Guide a clutch rod through the wall of a greased gear case. The rod is 7.95 mm, steel, pulled by hand 6 mm and turned a quarter, often at a slant.

Datum: the wall's outer face, on the rod's axis. The aluminium wall is 6.2 thick at the rod. Inside, a shifting hub 15 across ends 12 mm from the datum and must be stopped after 6 mm. A spring around the rod, 11 across, pushes on that hub and needs 16 mm of length when the clutch is engaged.

Outside, a wheel 78 across turns on a parallel axis 46 mm away, from 17 to 39 mm out. The rod's knob begins 46.5 mm out. On the side away from the wheel's axis an ear of the case stands out past the datum, beginning 10 mm from the rod's axis. Grinding dust comes off the wheel. 300 a year.

A slanted pull asks for a long bearing, so the bush runs out past the wheel to 45 mm and guides the rod over 41 mm, about five times its diameter. It also keeps the wheel's dust off the rod.

The wheel sets the outside. Its rim leaves 7 mm from the rod's axis, so the tail is 12 mm across and passes 1 mm clear. Before the wheel there is more room, and a 19 mm collar, 15 long, bears against the case. It passes the case's ear 0.5 mm clear, so it can't grow.

The seat is 16.05 mm, pressed into a 16 mm bore. It ends 6 mm inside the datum, where its face stops the hub. That is 0.2 mm short of the wall's inner face, and the hub enters the bore with 0.5 mm to spare all round. A well 12 mm across and 10 deep takes the spring and gives it the 16 mm it needs.

Free-cutting brass slides on steel without a separate liner. Seat, well and bore are turned in one chucking so that they run true, then the tail.

CAD program (build123d, mm):

```python
"""Clutch bush."""

from build123d import *

LEAD_IN = 0.5
PRESS = 0.05
ROD_D = 8
CLUTCH_BUSH = dict(seat=16, inside=6, collar=19, collar_l=15, tail=12, length=45, well=12, well_l=10)


def stepped(*steps):
    """(radius, z) along a turned face, from (diameter, from, to, chamfer at from, chamfer at to); a bore's chamfers are negative."""
    points = []
    for d, z0, z1, *ends in steps:
        c0, c1 = ends or (0, 0)
        points += [(d / 2 - c0, z0), (d / 2, z0 + abs(c0))] if c0 else [(d / 2, z0)]
        points += [(d / 2, z1 - abs(c1)), (d / 2 - c1, z1)] if c1 else [(d / 2, z1)]
    return [p for p, q in zip(points, [None] + points) if p != q]


def turned(outside, inside=None):
    """The half section of a turned piece."""
    with BuildSketch(Plane.XZ) as half:
        Polygon(*outside, *(inside or [(0, outside[0][1]), (0, outside[-1][1])])[::-1], align=None)
    return half.sketch


b = CLUTCH_BUSH
with BuildPart() as bush:
    revolve(turned(stepped((b["tail"], -b["length"], -b["collar_l"], LEAD_IN, 0), (b["collar"], -b["collar_l"], 0, LEAD_IN, 0), (b["seat"] + PRESS, 0, b["inside"], 0, LEAD_IN)),
                   stepped((ROD_D, -b["length"], b["inside"] - b["well_l"], -0.3, 0), (b["well"], b["inside"] - b["well_l"], b["inside"], 0, -0.3))), Axis.Z)

result = bush.part
```
